The rotor of a 3000 rpm servo motor turns on this shaft, which also drives a gearhead and carries a brake hub and a resolver. Positions are from the motor's flange face, plus toward the gearhead: a clamping sleeve of 14 mm bore from 6 to 28, with a wall at 30.5; a 15 mm seal lip at -2; bearing 6202 (15 bore) from -8 to -19; two 5 mm balance rings (17.98 bore) with an 80 mm rotor sleeve (18 H7) between them, from -51 to -141; bearing 6201 (12 bore) from -153.4 to -163.4; a 12 mm brake hub with a 4 x 4 x 8 key, on to -175.4; a resolver rotor of 9.52 bore from -212.5 to -228.5, held by an M8 x 1 nut. An emergency stop puts 7.5 N m through it. Yearly need: 400.

Everything from the balance rings back goes on from the rear, so the diameters fall that way from a 23 mm shoulder: 18, 16, 12, 9.5 and M8. The front steps down to 15 and 14. The seal goes on over that last step, where an edge broken by 0.3 would leave a square step of 0.2 that can cut the lip. So the step is a lead-in from 14 to 15 at 30° to the axis, 0.9 mm long, which ends 1.1 mm short of where the lip runs. The shaft is C45, turned against a tailstock, with all seats ground in one holding so that they run true to each other. Both need a centre hole in each end: 60° centres, drilled 2 mm and 4.25 mm across. They are 4.6 mm deep, so the rear one ends short of the relief behind the M8 thread, 8 mm in.

The rotor seat is 18.04 mm, a press fit. Between two 10 mm lands under the sleeve's ends it is relieved to 17.8, which cuts the sleeve's pressing force to a quarter of a full-length fit.

The keyway is the weak section. It leaves 9.5 mm of the 12, and 7.5 N m there gives 16 x 7500 / (π x 9.5³) = 45 MPa, low for C45. Circlip grooves hold the front bearing and the brake hub. The front end stops at 30 mm, 0.5 short of the wall.

The model, in build123d:

```python
"""Motor shaft. z = 0 is the foot of the front step, in the plane of the motor flange."""

import math
from build123d import *

EDGE = 0.3  # broken edge
LEAD = 0.5  # lead-in of seats and shaft ends
SEAL_LEAD = 0.8  # chamfer at the end of the M8 thread
K6 = 0.01  # a bearing seat over its nominal size
PRESS = 0.04  # the rotor's seat over its nominal size, s6 in the sleeve's H7
P9 = 0.03
FRONT_BEARING = (15, 35, 11)
REAR_BEARING = (12, 32, 10)
SHAFT_CLIP = {12: (1, 11.5, 1.1, 3.3, 1.8, 1.7, 3.3), 15: (1, 14.3, 1.1, 3.6, 2.2, 1.7, 3.3), 20: (1.2, 19, 1.3, 4, 2.6, 2, 3.6)}
WAVE_H = 1.6
BRAKE_KEY = (4, 8, 2.5)
STATOR_HOUSING_L, PLATE_T, BRAKE_HOUSING_L, COVER_T = 126, 6.5, 45, 7.5
SHIELD_L = 33
FRONT_BEARING_Z = -19
PLATE_FLOOR = 0.5
RESOLVER_SEAT_Z = 5.5
LAMINATION_T = 0.5
LAMINATIONS = 160
STACK_L = LAMINATION_T * LAMINATIONS
STACK_Z = 23
RING_T = 5
MOTOR_SHAFT_D, MOTOR_SHAFT_L = 14, 30
COLLAR_D, ROTOR_SEAT_D, REAR_COLLAR_D, HUB_SEAT_D = 20, 18, 16, 11.98
ROTOR_STOP_D, ROTOR_STOP_L = 23, 3  # the shoulder that the rotor is pressed against
ROTOR_LAND, ROTOR_RELIEF_D = 10, 17.8  # the sleeve is tight over this length at each end, and free between
NUT_M, NUT_THREAD_L, RELIEF_D, RELIEF_W = 8, 8, 6.4, 2
CENTRE_D, CENTRE_DRILL_D, CENTRE_DEEP = 4.25, 2, 4  # 60 degree centre holes for turning and grinding; CENTRE_DEEP: without the drill's point
HUB_L = 12
RESOLVER_L = 16
RESOLVER_BORE = 9.52
X_STATOR_HOUSING = -SHIELD_L - STATOR_HOUSING_L
X_PLATE = X_STATOR_HOUSING - PLATE_T
X_BRAKE_HOUSING = X_PLATE - BRAKE_HOUSING_L
X_COVER = X_BRAKE_HOUSING - COVER_T
X_STACK = X_STATOR_HOUSING + STACK_Z
X_REAR_BEARING = X_PLATE + PLATE_FLOOR + WAVE_H
X_HUB = X_REAR_BEARING - HUB_L
X_RESOLVER = X_COVER + RESOLVER_SEAT_Z - RESOLVER_L
X_SHAFT_END = X_RESOLVER - NUT_THREAD_L
X_BRAKE_KEY = X_HUB + HUB_L / 2


def chamfered(points):
    """A contour of (diameter, z) from corners (diameter, z) or (diameter, z, chamfer)."""
    out = []
    for i, (d, z, *size) in enumerate(points):
        if not size:
            out.append((d, z))
            continue
        for other in (points[i - 1], points[(i + 1) % len(points)]):
            length = math.hypot((other[0] - d) / 2, other[1] - z)
            out.append((d + (other[0] - d) * size[0] / length, z + (other[1] - z) * size[0] / length))
    return out


def half_section(points):
    """The half section of a turned piece."""
    with BuildSketch(Plane.XZ) as section:
        with BuildLine():
            Polyline(*[(d / 2, z) for d, z in chamfered(points)], close=True)
        make_face()
    return section.sketch


def groove(d0, d1, z, width):
    """The half section of a groove between two diameters, from z upward."""
    return half_section([(d0, z), (d1, z), (d1, z + width), (d0, z + width)])


X_ROTOR_SEAT = X_STACK + STACK_L + RING_T
LIP_LEAD = (FRONT_BEARING[0] + K6 - MOTOR_SHAFT_D) / 2 / math.tan(math.radians(30))  # length of the lead-in that the seal's lip slides up
SHAFT_FRONT = [
    (MOTOR_SHAFT_D, MOTOR_SHAFT_L, LEAD), (MOTOR_SHAFT_D, 0), (FRONT_BEARING[0] + K6, -LIP_LEAD),
    (FRONT_BEARING[0] + K6, FRONT_BEARING_Z), (COLLAR_D, FRONT_BEARING_Z, EDGE)]
SHAFT_MIDDLE = [
    (COLLAR_D, X_ROTOR_SEAT + ROTOR_STOP_L), (ROTOR_STOP_D, X_ROTOR_SEAT + ROTOR_STOP_L, EDGE), (ROTOR_STOP_D, X_ROTOR_SEAT),
    (ROTOR_SEAT_D + PRESS, X_ROTOR_SEAT), (ROTOR_SEAT_D + PRESS, X_STACK - RING_T - 1, LEAD), (REAR_COLLAR_D, X_STACK - RING_T - 1)]
SHAFT_REAR = [
    (REAR_COLLAR_D, X_REAR_BEARING + REAR_BEARING[2], EDGE), (REAR_BEARING[0] + K6, X_REAR_BEARING + REAR_BEARING[2]),
    (REAR_BEARING[0] + K6, X_REAR_BEARING), (HUB_SEAT_D, X_REAR_BEARING - EDGE), (HUB_SEAT_D, X_RESOLVER + RESOLVER_L, EDGE),
    (RESOLVER_BORE - 0.02, X_RESOLVER + RESOLVER_L), (RESOLVER_BORE - 0.02, X_RESOLVER + RELIEF_W, EDGE), (NUT_M, X_RESOLVER + RELIEF_W),
    (NUT_M, X_SHAFT_END, SEAL_LEAD)]
SHAFT_GROOVES = [
    (FRONT_BEARING[0] + 1, SHAFT_CLIP[15][1], FRONT_BEARING_Z + FRONT_BEARING[2], SHAFT_CLIP[15][2]),
    (REAR_BEARING[0], SHAFT_CLIP[12][1], X_HUB - SHAFT_CLIP[12][2], SHAFT_CLIP[12][2]),
    (NUT_M, RELIEF_D, X_RESOLVER, RELIEF_W),
    (COLLAR_D, ROTOR_RELIEF_D, X_STACK + ROTOR_LAND, STACK_L - 2 * ROTOR_LAND)]


def centre_hole(end, inward):
    """Corners of a centre hole, from its point out to the shaft's end; inward: 1 or -1 along z."""
    point = CENTRE_DEEP + CENTRE_DRILL_D / 2 / math.tan(math.radians(60))
    cone = (CENTRE_D - CENTRE_DRILL_D) / 2 / math.tan(math.radians(30))
    corners = [(0, point), (CENTRE_DRILL_D, CENTRE_DEEP), (CENTRE_DRILL_D, cone), (CENTRE_D, 0)]
    return [(d, end + inward * deep) for d, deep in corners]


def keyway(key, shaft_d, z):
    """A closed keyway on the +x side of a shaft, with its middle at z."""
    with BuildSketch(Plane((shaft_d / 2 - key[2], 0, z), x_dir=(0, 0, 1), z_dir=(1, 0, 0))) as slot:
        SlotOverall(key[1], key[0] - P9)
    return slot.sketch


with BuildPart() as shaft:
    revolve(half_section([
        *centre_hole(MOTOR_SHAFT_L, -1), *SHAFT_FRONT, *SHAFT_MIDDLE, *SHAFT_REAR, *centre_hole(X_SHAFT_END, 1)[::-1]]), Axis.Z)
    for cut in SHAFT_GROOVES:
        revolve(groove(*cut), Axis.Z, mode=Mode.SUBTRACT)
    extrude(keyway(BRAKE_KEY, REAR_BEARING[0], X_BRAKE_KEY), BRAKE_KEY[0], mode=Mode.SUBTRACT)

result = shaft.part
```
